A toy quadcopter has four geared rotors, and each needs a frame to hold its motor and bearings true: 400,000 a year. Millimetres from the rotor's axis, x outboard, z up from the body's joint.

Bearings: 2.6 diameter, 2 long, flanges seated at z 11.8 and −4.6. Motor: 7 diameter, axis x −14.8, front face z −4.2, a pinion of 5 diameter below it. The gear turns below z −5; backlash is 0.1.

The body offers a 5.2 socket from z 9.2 up; seats from 13.4 to 14.5 on both sides, lower face z −1.4, upper z 0; a lip 2.8 wide over x 12.6 to 13.4 at z 0; and at x −24 a 1.4 screw between a lower boss (rim z −1.4, a 2.95 recess to z −2) and an upper one at z −0.7. A 1.4 guard screw comes down at x 11 through a face at z 5.7, tip z 1.3.

Design load: a 10 N side knock on the rotor at z 34.

With 0.1 mm of backlash, motor and bearings have to sit in one piece. I mould it in nylon, which is tough and takes press fits.

The 10 N knock at z 34 becomes about 26 N at the upper bearing and 16 N at the lower, whose middles are 14.4 mm apart. So the bearing tower is held at both ends. Four webs, 0.8 mm thick, brace its foot and run up it as ribs, 5.24 mm across, which crush into the 5.2 mm socket.

The legs are 0.04 mm thicker than their gaps, so the body pinches them without rattle, and the toe presses up under the lip by as much. The tail is 0.7 mm thick, with a spigot for the lower boss's recess. The guard screw bites in a boss that ends at z 5.7.

The motor's socket is 10 mm deep, with six ribs 6.9 mm across that grip the 7 mm can. A 5.6 mm hole in its floor passes the pinion. The bearing seats are 2.55 mm, for a light press.

The model, in CadQuery:

```python
"""Carrier. Motor socket and shaft tower on a webbed cross. Its tail is clamped between the two shells by their outer screw; its toe hooks into the lower shell,
and the guard's screw draws the upper shell down on the boss beside it, which shuts the body's outer end."""

import math
import cadquery as cq

ARM = 90  # centre to rotor shaft
DRAFT = 1
CROWN_HOLE = 5.2
PEG_CIRCLE = 11
PEG_BOSS_LOW = 5.7
HOOK_W = 2.8
SCREWS_X = (31, 49.5, 66)  # three shell screws in each arm
PILOT = 1
CLEAR = 1.6
BOSS_D = 2.8
WELL_D = 3
JOINT_Z = -2
PRESS = 0.05
MODULE = 0.4
PINION_TEETH = 10
GEAR_TEETH = 64
CENTRES = MODULE * (PINION_TEETH + GEAR_TEETH) / 2
MOTOR_D = 7
MOTOR_Z = -4.2
MOTOR_GRIP = 0.1
MOTOR_RIBS = 6
BUSH_D = 2.6
BUSH_L = 2
SPINDLE_D, SPINDLE_LOW, SPINDLE_TOP = 4.1, -4.6, 11.8  # the carrier's shaft tower
SOCKET_TOP, RING_H, RIB, WEB = 5.8, 1.4, 0.7, 0.8
LEG_R, SEAT_R, TOE_R, PINCH = 14.3, 13.4, 13.3, 0.04  # ends of the carrier's legs, their seats, its toe; the shells pinch all three


def lean(height, angle):
    return abs(height) * math.tan(math.radians(angle))


def post(d, tip, root, draft=DRAFT, x=0):
    """A round boss or hole along z: d across at its tip, wider by the draft toward its root."""
    ends = (d / 2, d / 2 + lean(root - tip, draft))[::1 if root > tip else -1]
    height, base = abs(root - tip), cq.Vector(x, 0, min(tip, root))
    if draft:
        solid = cq.Solid.makeCone(*ends, height, base)
    else:
        solid = cq.Solid.makeCylinder(d / 2, height, base)
    return cq.Workplane(obj=solid)


def radial(outline, width, angle=0, draft=0.5):
    """A side view (r, z) that points out from the z axis at that angle, so wide at the seam; its flanks have draft."""
    flanks = [[(s * (width / 2 - z * lean(1, draft)), r, z) for r, z in outline] for s in (-1, 1)]
    web = cq.Solid.makeLoft([cq.Wire.makePolygon(flank, close=True) for flank in flanks], True)
    return cq.Workplane(obj=web).rotate((0, 0, 0), (0, 0, 1), angle - 90)


def tower_webs():
    """Deep webs from the shaft tower to both legs, the guard screw's boss and the motor socket; they run up it as crush ribs for the body's socket."""
    r = (CROWN_HOLE + PINCH) / 2
    fin = [(r, SOCKET_TOP), (r, SPINDLE_TOP - 0.5), (r - 0.4, SPINDLE_TOP), (1.5, SPINDLE_TOP), (1.5, 0)]
    leg = [(SEAT_R - 0.5, 0)]
    boss = [(PEG_CIRCLE - 1, 0), (PEG_CIRCLE - 1, SOCKET_TOP - 1)]
    motor = [(CENTRES - MOTOR_D / 2 - 0.4, 0), (CENTRES - MOTOR_D / 2 - 0.4, SOCKET_TOP - 1.5)]
    return [radial(end + fin, WEB, angle) for end, angle in ((boss, 0), (leg, 90), (motor, 180), (leg, 270))]


tail, floor = SCREWS_X[-1] - ARM, MOTOR_Z - RIB
base = cq.Workplane("XY", origin=(0, 0, -RING_H))
carrier = (
    base.circle(PEG_CIRCLE + RIB / 2)
    .circle(PEG_CIRCLE - RIB / 2)
    .extrude(RING_H)
    .union(base.rect(2 * PEG_CIRCLE, WEB).extrude(RING_H))
    .union(base.rect(WEB, 2 * PEG_CIRCLE).extrude(RING_H))
)

# feet of the legs, and the toe
leg_y = (LEG_R + PEG_CIRCLE) / 2
feet = base.pushPoints([(0, leg_y), (0, -leg_y)]).rect(2 * WEB, LEG_R - PEG_CIRCLE).extrude(RING_H + PINCH)
toe = base.center((TOE_R + PEG_CIRCLE) / 2, 0).rect(TOE_R - PEG_CIRCLE, HOOK_W - 0.4).extrude(RING_H + PINCH)
carrier = carrier.union(feet).union(toe)

for web in tower_webs():
    carrier = carrier.union(web)

carrier = (
    carrier.union(post(BOSS_D, PEG_BOSS_LOW, -RING_H / 2, 0.5, PEG_CIRCLE))
    .union(post(BOSS_D + 0.1, -RING_H, -RING_H / 2, 0.5, PEG_CIRCLE))
    .cut(post(PILOT, -RING_H, PEG_BOSS_LOW, 0.5, PEG_CIRCLE))
)

slot_w = WELL_D + 2 * RIB
carrier = (
    carrier.union(base.center((tail - CENTRES) / 2, 0).slot2D(-CENTRES - tail + slot_w, slot_w).extrude(RIB))
    .union(post(BOSS_D, JOINT_Z, -RING_H, x=tail))
    .cut(post(CLEAR, JOINT_Z, 0, x=tail))
)

middle = -RING_H / 2
for end in (SPINDLE_TOP, SPINDLE_LOW):
    d = SPINDLE_D + 2 * lean(SPINDLE_TOP - end, 0.5) - 4 * lean(middle - end, 0.5) * (end < middle)
    carrier = carrier.union(post(d, end, middle, 0.5))

ribs = (  # crush ribs, without draft
    cq.Workplane("XY", origin=(-CENTRES, 0, MOTOR_Z))
    .polarArray(MOTOR_D / 2, 0, 360, MOTOR_RIBS)
    .rect(0.8, 0.5)
    .extrude(SOCKET_TOP - 0.2 - MOTOR_Z)
)
carrier = (
    carrier.union(post(MOTOR_D + MOTOR_GRIP + 2 * RIB, SOCKET_TOP, middle, 0.5, -CENTRES))
    .union(post(MOTOR_D + MOTOR_GRIP + 2 * RIB + 0.02, floor, middle, 0.5, -CENTRES))
    .cut(post(MOTOR_D + MOTOR_GRIP, MOTOR_Z, SOCKET_TOP, 0.5, -CENTRES))
    .union(ribs)
    .cut(post(MOTOR_D - MOTOR_GRIP, MOTOR_Z, SOCKET_TOP, 0, -CENTRES))
    .cut(post(MODULE * (PINION_TEETH + 4), floor, MOTOR_Z, 0, -CENTRES))  # the pinion passes through
)

for end, way in ((SPINDLE_TOP, -1), (SPINDLE_LOW, 1)):
    carrier = (
        carrier.cut(post(BUSH_D - PRESS, end + way * (BUSH_L + 0.3), end, 0))
        .cut(post(BUSH_D - 0.4, (SPINDLE_TOP + SPINDLE_LOW) / 2, end, 0.5))
        .cut(post(BUSH_D - PRESS, end + way * 0.3, end, 30))
    )

carrier = carrier.cut(post(MOTOR_D - MOTOR_GRIP, SOCKET_TOP - 1.2, SOCKET_TOP, 15, -CENTRES))

result = carrier
```
